- Carries a swinging link on the outside of a robot's lower arm, in line with the elbow.
- Datum: the arm's machined face, z = 0, outward positive. It has a 40 H7 bore, 10 deep, and six M8 threads on a 76 circle.
- The link's hub runs from z = 15 to 100, with two 32008 taper roller bearings (40 mm bore) at z = 26 to 45 and 69 to 88, and a 50 × 68 × 8 seal at z = 15 to 23.
- A retainer with an M8 screw presses on the outer bearing; a shim of about 0.5 mm under it sets the preload.
- The worst bending is 2.5 kN m at z = 26, in a crash at the elbow's end stop. The shaft should survive it.
- Splashes and dust outside; 300 a year.

The crash load sizes the shaft. At the first bearing the 40 mm journal has π × 40³ / 32 = 6,280 mm³, so 2.5 kN m gives about 400 MPa. Plain C45 would yield; quenched and tempered 42CrMo4 keeps a margin.

A 96 mm flange, 12 thick, spreads the moment over the six screws. Their heads are sunk 7 mm, leaving them clear of the hub that turns 3 mm away. An 8 mm spigot centres the shaft in the arm.

The 50 mm land beyond the flange carries the seal, and its end at z = 26 is the first bearing's shoulder. A 30° cone there guides the seal lip. Both cones slide, and the shaft stops at z = 87.5, short of the outer cone, so the shim sets the preload. Flange and shaft are turned in one piece.

The model, in OpenSCAD:

```openscad
// Stub shaft.

$fn = 96;
eps = 0.01;

STOCK = 3;  // the cutting shapes start this far above a face
LEAD = 0.8;  // lead-in chamfers
SEAL_LEAD = 2;  // DIN 3760's cone where a shaft enters a lip seal: on the radius
SEAL_LEAD_ANGLE = 30;
SLIDING = 0.015;
DRILL_POINT = 140;

// M8 screws
PITCH = 1.25;
CORE = 6.8;
CLEAR = 9;
COUNTERBORE = 14;

// taper roller bearing 32008, 40 x 68 x 19
HUB_BEARING_BORE = 40;
HUB_BEARING_WIDTH = 19;
HUB_SEAL = [50, 68, 8];
PIN_SCREW = 8;
PIN_SCREW_DEPTH = 20;
SHIM = [8, 14, 0.5];

STUB_W = 200;
STUB_FLANGE = 96;
STUB_PILOT = 40;
STUB_PILOT_HEIGHT = 8;
STUB_SCREWS = 6;
STUB_SCREW_CIRCLE = 76;
STUB_SCREW_SINK = 7;
ROCKER_HUB_W = [215, 300];
HUB_SEATS = [30, 31];

STUB_PLATE = 12;
STUB_JOURNALS = [HUB_SEAL[0] - 0.02, HUB_BEARING_BORE - SLIDING];
STUB_COLLAR = ROCKER_HUB_W[0] + HUB_SEATS[0] - HUB_BEARING_WIDTH - STUB_W;
STUB_END = ROCKER_HUB_W[1] - HUB_SEATS[1] + HUB_BEARING_WIDTH - STUB_W;

// The turned body, from (radius, z) corners.
module turned() {
    pilot = (STUB_PILOT - 0.02) / 2;
    seal = STUB_JOURNALS[0] / 2;
    bearing = STUB_JOURNALS[1] / 2;
    top = STUB_END - SHIM[2];
    rotate_extrude()
        polygon([
            [0, -STUB_PILOT_HEIGHT],
            [pilot - LEAD, -STUB_PILOT_HEIGHT],
            [pilot, -STUB_PILOT_HEIGHT + LEAD],
            [pilot, 0],
            [STUB_FLANGE / 2, 0],
            [STUB_FLANGE / 2, STUB_PLATE],
            [seal, STUB_PLATE],
            [seal, STUB_COLLAR - SEAL_LEAD / tan(SEAL_LEAD_ANGLE)],
            [seal - SEAL_LEAD, STUB_COLLAR],
            [bearing, STUB_COLLAR],
            [bearing, top - LEAD],
            [bearing - LEAD, top],
            [0, top]
        ]);
}

// Retainer screw: a blind tapped hole, down from z = 0.
module end_thread() {
    drilled = PIN_SCREW_DEPTH + 3 * PITCH;
    rotate_extrude()
        polygon([
            [0, STOCK],
            [0, -drilled - CORE / 2 / tan(DRILL_POINT / 2)],
            [CORE / 2, -drilled],
            [CORE / 2, -PIN_SCREW_DEPTH],
            [PIN_SCREW / 2, -PIN_SCREW_DEPTH],
            [PIN_SCREW / 2, STOCK]
        ]);
}

// Flange screw: a counterbored through hole, down from the flange's top.
module flange_screw() {
    translate([0, 0, -eps])
        cylinder(d = CLEAR, h = STUB_PLATE + STOCK);
    translate([0, 0, STUB_PLATE - STUB_SCREW_SINK])
        cylinder(d = COUNTERBORE, h = STUB_SCREW_SINK + STOCK);
}

difference() {
    turned();
    translate([0, 0, STUB_END - SHIM[2]])
        end_thread();
    for (k = [0 : STUB_SCREWS - 1])
        rotate([0, 0, 360 * k / STUB_SCREWS])
            translate([STUB_SCREW_CIRCLE / 2, 0, 0])
                flange_screw();
}
```
